Each folding arm of a mower has two box beams, 64 mm wide, and this is the side wall of a beam, holding 60 mm pivot bosses at the fold axis and at the cutting body's pivot, 1,103 mm out and 184 mm down, plus a 25 mm cross bar 100 mm out and 100 mm up. The arm swings from 15° down to 91° up over a deck that lies 175 mm below the fold axis and ends 88 mm out, and the body must rock on its pivot until its stop plates, 60 mm wide and centred 170 mm to each side and 71 mm below that pivot, meet the wall at 3.6° outer end down and 10° up. A ram takes hold 807 mm out, where one beam alone may carry about 2 kNm; with eight walls in each of 60 machines, 480 are needed a year.

Cutting the whole profile from one plate puts both pivots and both stops in a single laser program, so their positions do not depend on welding. The wall is 8 mm S355.

- **Stops:** the lower edge by the body pivot has two flats, each 71 mm from the pivot's centre. One is tilted by 10° and the other by 3.6°, so a stop plate lands flat on each.
- **Depth:** at the ram the wall is 131 mm high. Two walls have a section modulus of 2 × 8 × 131² / 6 = 45,800 mm³, so 2 kNm gives 44 MPa even without the strips that close the beam.
- **Underside:** between the fold axis and the ram, the edge is deepest about 202 mm out, past the deck's edge, so the arm can drop 15°.

The boss holes are 60.4 mm, for welding the bosses in. A raised corner carries the cross bar.

The model, in FreeCAD:

```python
"""Arm side."""

import FreeCAD as App
import Part
from FreeCAD import Vector
from math import cos, radians, sin, tan

BOSS_D = 60
BOSS_HOLE = BOSS_D + 0.4
ARM_TOP = 75
ARM_T = 8
ROCK = (-3.6, 10)
BODY_PIVOT = (1103, -184)
STOP_DROP = 71
LOCK_BAR = (100, 100)


def swung(point, angle):
    """A point of a plane, turned anticlockwise."""
    x, y, a = point[0], point[1], radians(angle)
    return x * cos(a) - y * sin(a), x * sin(a) + y * cos(a)


def moved(point, by):
    return (point[0] + by[0], point[1] + by[1])


def outline(points):
    """A polygon; a corner's third number is its radius."""
    corners = [Vector(p[0], p[1], 0) for p in points]
    count = len(points)
    bends = []
    for i, point in enumerate(points):
        corner = corners[i]
        if len(point) < 3:
            bends.append((corner,))
            continue
        radius = point[2]
        back = (corners[i - 1] - corner).normalize()
        ahead = (corners[(i + 1) % count] - corner).normalize()
        half = back.getAngle(ahead) / 2
        setback = radius / tan(half)
        middle = (back + ahead).normalize() * (radius / sin(half) - radius)
        bends.append((corner + back * setback, corner + middle, corner + ahead * setback))

    edges = []
    for i, bend in enumerate(bends):
        if len(bend) == 3:
            edges.append(Part.Arc(*bend).toShape())
        edges.append(Part.LineSegment(bend[-1], bends[(i + 1) % count][0]).toShape())
    return Part.Wire(edges)


def plate(thick, points):
    """A flat plate, centred on z = 0."""
    face = Part.Face(outline(points))
    face.translate(Vector(0, 0, -thick / 2))
    return face.extrude(Vector(0, 0, thick))


def drill(point, diameter):
    """A cutter right through the plate."""
    return Part.makeCylinder(diameter / 2, ARM_T + 2, Vector(point[0], point[1], -ARM_T / 2 - 1))


ARM_KNEE, ARM_BACK, ARM_BELLY = (1036, ARM_TOP), [(180, 38), (730, ARM_TOP)], [(190, -145), (880, -45)]
ARM_TOE = moved(BODY_PIVOT, swung((222, -STOP_DROP + 6), ROCK[1]))

sole = [moved(BODY_PIVOT, swung((x, -STOP_DROP), a)) for x, a in ((220, ROCK[1]), (125, ROCK[1]), (-125, ROCK[0]), (-170, ROCK[0]))]

arm = plate(ARM_T, [(-58, -58, 50), (-58, 58, 50), (52, 64, 30), (76, 128, 20), (128, 126, 22),
                    (*ARM_BACK[0], 30), (*ARM_BACK[1], 26), (*ARM_KNEE, 26), ARM_TOE, *sole,
                    (941, -222, 10), (1012, -180, 40), (1010, -60, 70),
                    (*ARM_BELLY[1], 100), (*ARM_BELLY[0], 60), (60, -70, 60)])

result = arm.cut([drill((0, 0), BOSS_HOLE), drill(BODY_PIVOT, BOSS_HOLE), drill(LOCK_BAR, 25.3)])
Part.show(result)
```
